- Carries the rear edge of a shelf for two parts bins under a steel table top.
- Datum: the middle of the shelf's rear edge, on its upper face.
- Table top: mild steel, its underside 84 mm above the shelf's upper face.
- Shelf: aluminium, 302 mm wide and 6 mm thick. It has clearance holes for M4 at x = -135 and +135, 8 mm in front of its rear edge, and must come off from below.
- A steel divider between the bins meets the middle of this part at right angles and carries the front of the shelf.
- Load: two full bins, about 60 N, centred 72 mm in front of this part.
- Bins slide in from the front, so nothing may reach more than 20 mm forward.
- Quantity: 120 a year.

I make this a plain laser-cut plate of S235, 302 x 84 mm, welded by its upper edge to the table top. It fills the gap exactly and is as wide as the shelf, so it also closes the back behind the bins.

The shelf screws enter the lower edge, which saves a folded foot. That sets the thickness: an M4 thread in an 8 mm plate leaves 2 mm of steel on each side. The threads are 11 mm deep, and an M4 x 16 through the 6 mm shelf uses 10 of them.

Strength isn't in question. If the divider took nothing, 60 x 72 = 4,320 N mm on a section of 302 x 8²/6 = 3,220 mm³ would give 1.3 MPa.

The part in build123d (millimetres):

```python
"""Shelf hanger. x runs along the shelf, y up from its upper face and z forward; the origin lies 4 mm in front of the brief's datum, on the plate's rear face."""

import math
from collections import namedtuple
from build123d import *

UP = (0, 0, 1)
FRONT = (0, -1, 0)
STANDING = (Align.CENTER, Align.CENTER, Align.MIN)
PITCH = {2: 0.4, 3: 0.5, 4: 0.7, 5: 0.8, 6: 1, 8: 1.25, 10: 1.5, 12: 1.5, 16: 1.5, 25: 1}
TAP_DRILL = {2: 1.6, 3: 2.5, 4: 3.3, 5: 4.2, 6: 5, 8: 6.8, 10: 8.5, 12: 10.5, 16: 14.5}
REAM_STOCK = 0.2
REAM_RUN_OUT = 0.6
Holes = namedtuple("Holes", "kind d depth way spots through seat seat_d", defaults=(True, 0, 0))


def tapped(m, depth, way, spots, through=False):
    return Holes("tap", m, depth, way, spots, through)


def pilot_hole(holes):
    """Diameter and depth of the drill that goes before the tap or reamer."""
    if holes.kind == "tap":
        return TAP_DRILL[holes.d], holes.depth + (0 if holes.through else 3 * PITCH[holes.d])
    if holes.kind == "ream":
        return round(holes.d - (REAM_STOCK if holes.d < 13 else 0.5), 1), holes.depth + (0 if holes.through else REAM_RUN_OUT)
    return holes.d, holes.depth


def drill(table):
    """Cuts a table of holes into the part that is being built."""
    for holes in table.values():
        with Locations(*[Plane(spot, z_dir=-Vector(holes.way)).location for spot in holes.spots]):
            for d, depth in {(holes.d, holes.depth), pilot_hole(holes), (holes.seat_d, holes.seat)}:
                if depth:
                    Cylinder(d / 2, depth, align=STANDING, mode=Mode.SUBTRACT)


def corners(points, closed=True):
    """Points (x, y), (x, y, radius) or (x, y, -chamfer) as (x, y, radius of the arc that ends there, + to the left)."""
    path = []
    for k, (x, y, *size) in enumerate(points):
        if not size or not size[0] or (not closed and k in (0, len(points) - 1)):
            path.append((x, y, 0))
            continue
        here = Vector(x, y)
        back, ahead = ((Vector(*points[n % len(points)][:2]) - here).normalized() for n in (k - 1, k + 1))
        reach = size[0] / math.tan(math.radians(back.get_angle(ahead)) / 2) if size[0] > 0 else -size[0]
        start, end = here + back * reach, here + ahead * reach
        path += [(start.X, start.Y, 0), (end.X, end.Y, math.copysign(max(size[0], 0), ahead.cross(back).Z))]
    return path


def outline(points, plane=Plane.XY):
    """A closed sketch through rounded or chamfered corners."""
    path = corners(points)
    with BuildSketch(plane) as sketch:
        with BuildLine():
            for (*start, _), (*end, radius) in zip(path, path[1:] + path[:1]):
                if radius:
                    RadiusArc(tuple(start), tuple(end), -radius)
                elif math.dist(start, end) > 1e-6:
                    Line(tuple(start), tuple(end))
        make_face()
    return sketch.sketch


def oblong(x0, x1, y0, y1, r=0):
    return [(x0, y0, r), (x1, y0, r), (x1, y1, r), (x0, y1, r)]


def slab(points, z0, z1, mode=Mode.ADD):
    extrude(outline(points, Plane.XY.offset(z0)), z1 - z0, dir=UP, mode=mode)


TABLE_H = 700
TOP_T = 6
TOP_Z = TABLE_H - TOP_T
SHELF_W = 302
SHELF_Z = TABLE_H - 96
SHELF_T = 6
DIVIDER_T = 8
DROP = TOP_Z - SHELF_Z - SHELF_T
HANGER_PLATE_SCREWS = (-135, 135)
SHELF_HANGER_HOLES = {"shelf": tapped(4, 11, FRONT, [(x, 0, DIVIDER_T / 2) for x in HANGER_PLATE_SCREWS])}
points = oblong(-SHELF_W / 2, SHELF_W / 2, 0, DROP)
t = DIVIDER_T
holes = SHELF_HANGER_HOLES

with BuildPart() as plate:
    slab(points, 0, t)
    drill(holes or {})

result = plate.part
```
